A drone's folding arm is locked by hand with this part. It must pull the two halves of the joint together without play, and slide clear for folding.

Along the arm from the butting plane:
- Thread on the fixed half: trapezoidal ridges, 30°, 6 mm lead, crest radius 25.7, between x = 2 and 20. They stand on half the circumference, on a round of 24.1 to 24.45 mm radius.
- Outer half: a 20° cone, radius 24.1 at x = 46.5, falling to 22.3 at 51.4.
- Tube: 40 mm across, in the open from x = 53 on.
- O-ring 40 × 3 on the tube, x = 53 to 56. It should brake the part when locked.
- A ring at x = 146.5 limits its travel. Nothing may reach below x = 0.
- The joint carries 55 N m of bending.
- Closed at about 3 N m by a wet, gloved hand.

Sun, spray and grit; 16,000 a year.

It works as a union nut: the thread pulls and the cone centres. PA6-GF30 is stiff, light and rustproof. It is moulded with a plain bore. The thread is then cut on a lathe, which saves an unscrewing core.

The sleeve is 61 mm long, from x = 1.5 to 62.5. The bore clears the joint's round by 0.25 to 0.4 mm. The grooves go to 25.95 mm radius, so ridge and groove overlap by about 1 mm. The bore's own cone lands on the outer half's 20° seat and takes up the play.

Behind the cone the bore is 22.55 mm in radius. Over a 20 mm tube radius that leaves 2.55 mm for the 3 mm O-ring, a squeeze of 15%. The tail runs on the tube with 0.4 mm a side.

Outside it is 56 mm, falling to 49 mm at the tail, with 36 shallow flutes for a wet glove. Nylon on nylon will wear, and the cone lets the sleeve be turned further to follow.

CAD program (CadQuery, mm):

```python
"""Lock sleeve."""

import math
import cadquery as cq

SHELL_R = 24.1
SHELL_ROOT_R = 24.45
SHELL_PLAY = 0.25
SOCKET_END = 53
SEAT_X, SEAT_ANGLE, SEAT_END_R = 46.5, 20, 22.3  # the cone that the sleeve draws itself onto; it backs the socket's mouth
SLEEVE_CORD = 3  # the O-ring that brakes the sleeve over its last half turn
LOCK_LEAD, LOCK_START, LOCK_TURNS = 6, 2, 3  # trapezoidal thread, 30 degrees
LOCK_ROOT_R = 25.95
LOCK_TIP = 2
SLEEVE_D, SLEEVE_TAIL_D, SLEEVE_X, SLEEVE_FLUTES = 56, 49, (1.5, 62.5), 36
TUBE_D = 40


def lean(depth, angle):
    """How far a face at that angle moves sideways over a depth."""
    return depth * math.tan(math.radians(angle))


def thread_ridge(radii, widths, lead, z):
    """One turn of a right-hand ridge about the z axis, on the helix that passes angle 0 at height z."""
    path = cq.Wire.makeHelix(lead, lead, radii[0])
    return (
        cq.Workplane("XZ")
        .polyline([(radii[0], -widths[0] / 2), (radii[1], -widths[1] / 2), (radii[1], widths[1] / 2), (radii[0], widths[0] / 2)])
        .close()
        .sweep(path, isFrenet=True)
        .translate((0, 0, z))
    )


def on_seat(r):
    """Where along the arm the sleeve's seat has that radius."""
    return SEAT_X + lean(SHELL_R - r, 90 - SEAT_ANGLE)


def flute_outline(floor, grow=0):
    """The corners of a flute's section, moved outward by grow."""
    slope = 0.6
    side = grow * math.hypot(1, slope)
    bottom, top = 0.8 - slope * grow + side, 2 + slope * grow + side
    return [(floor - grow, -bottom), (floor + 2 + grow, -top), (floor + 2 + grow, top), (floor - grow, bottom)]


def sleeve_blank():
    """The lock sleeve as moulded; z runs along the arm from the butting faces."""
    mouth, tail = SLEEVE_X
    r, flute = SLEEVE_D / 2, SLEEVE_D / 2 - 0.15
    wide, narrow, lip = SHELL_R + SHELL_PLAY, SEAT_END_R + SHELL_PLAY, SOCKET_END + SLEEVE_CORD + 1.5
    body = (
        cq.Workplane("XZ")
        .polyline([
            (SHELL_ROOT_R + SHELL_PLAY + 0.1, mouth),
            (r + 0.3, mouth),
            (r - 0.2, 42),
            (SLEEVE_TAIL_D / 2 + 0.2, 56),
            (SLEEVE_TAIL_D / 2, tail),
            (TUBE_D / 2 + 0.4, tail),
            (TUBE_D / 2 + 0.5, lip),
            (narrow, lip),
            (narrow + 0.07, on_seat(narrow + 0.07)),
            (wide, on_seat(wide)),
        ])
        .close()
        .revolve(360, (0, 0, 0), (0, 1, 0))
        .edges(cq.selectors.BoxSelector((-1, -1, 41), (1, 1, 43)))
        .fillet(10)
        .faces(">Z")
        .edges(cq.selectors.RadiusNthSelector(-1))
        .fillet(0.8)
    )
    groove = (
        cq.Workplane("XY", origin=(0, 0, 4))
        .polyline(flute_outline(flute))
        .close()
        .workplane(offset=46)
        .polyline(flute_outline(flute - 0.25, 0.25))
        .close()
        .loft(ruled=True)
        .val()
    )
    grooves = cq.Workplane("XY").polarArray(0, 0, 360, SLEEVE_FLUTES).eachpoint(lambda loc: groove.moved(loc))
    return body.cut(grooves)


sleeve = sleeve_blank()
flank = lean(LOCK_ROOT_R - SHELL_R + 0.5, 15)
for turn in range(-1, LOCK_TURNS + 1):  # cut on the lathe for want of an unscrewing core
    sleeve = sleeve.cut(
        thread_ridge((SHELL_R - 0.5, LOCK_ROOT_R), (LOCK_TIP + 2 * flank, LOCK_TIP), LOCK_LEAD, LOCK_START + turn * LOCK_LEAD)
    )

result = sleeve
```
